Inside the case of a plasma source, two posts hold the side plates apart. Please design the post; we need 800 a year.

The plates' inner seats must stand 168 mm apart. The sheet covers between them are 167.3 mm high and have to stay loose. On the post's axis, an M5 screw comes 9 mm through each seat.

A 2 mm tray lies on the lower seat, and one of the posts passes through a 12 mm hole in it. Wiring is tied to the same post.

The unit has a mass of 16.7 kg. If it is set down on one corner, take the whole 164 N on a single post. The case is dry inside, in room air of up to 40 °C.

Length is what matters here: 168 mm between the end faces keeps the plates 0.7 mm further apart than the covers are high, so tightening the screws cannot squeeze the sheet.

The post is turned from 6061-T6 bar, which lets both ends be faced square and tapped on the axis. It is 10 mm in diameter. That leaves 1 mm all round in the tray's hole and 2.5 mm of metal round each M5 thread. The weakest section is at the threads, where 164 N over 59 mm² gives 2.8 N/mm².

Each thread is 12 mm deep, so a screw that enters by 9 mm clamps the plate before it reaches the bottom. The outside is plain and round, with no edge to cut a cable tie or a wire.

The part in build123d (millimetres):

```python
"""Post."""

from build123d import *

X = Vector(1, 0, 0)
Z = Vector(0, 0, 1)
BOTH = (-1, 1)
PIPE = 13.16
JACK = 2.84  # 4-40 UNC
PITCH = {3: 0.5, 4: 0.7, 5: 0.8, 6: 1.0, PIPE: 1.337, JACK: 0.635}
TAP_DRILL = {3: 2.5, 4: 3.3, 5: 4.2, 6: 5, PIPE: 11.5}
WIDTH = 184
MID = WIDTH / 2
FLOOR = 8
INSIDE = MID - FLOOR
POST_D, POST_TAP = 10, 12


def at(points, way=Z, lift=0):
    """A place at each point, lifted along the way that its z axis points."""
    return [Plane(Vector(p) + way * lift, x_dir=Z if way.X else X, z_dir=way).location for p in points]


def disc(d, z0, z1, mode=Mode.ADD):
    with Locations((0, 0, (z0 + z1) / 2)):
        Cylinder(d / 2, abs(z1 - z0), mode=mode)


def drill(places, d, depth):
    with Locations(places):
        disc(d, -depth, 0, Mode.SUBTRACT)


def tap(places, size, depth):
    drill(places, TAP_DRILL[size], depth + 1.5 * PITCH[size])
    drill(places, size, depth)


with BuildPart() as p:
    disc(POST_D, -INSIDE, INSIDE)
    for s in BOTH:
        tap(at([(0, 0)], Z * s, INSIDE), 5, POST_TAP)

result = p.part
```
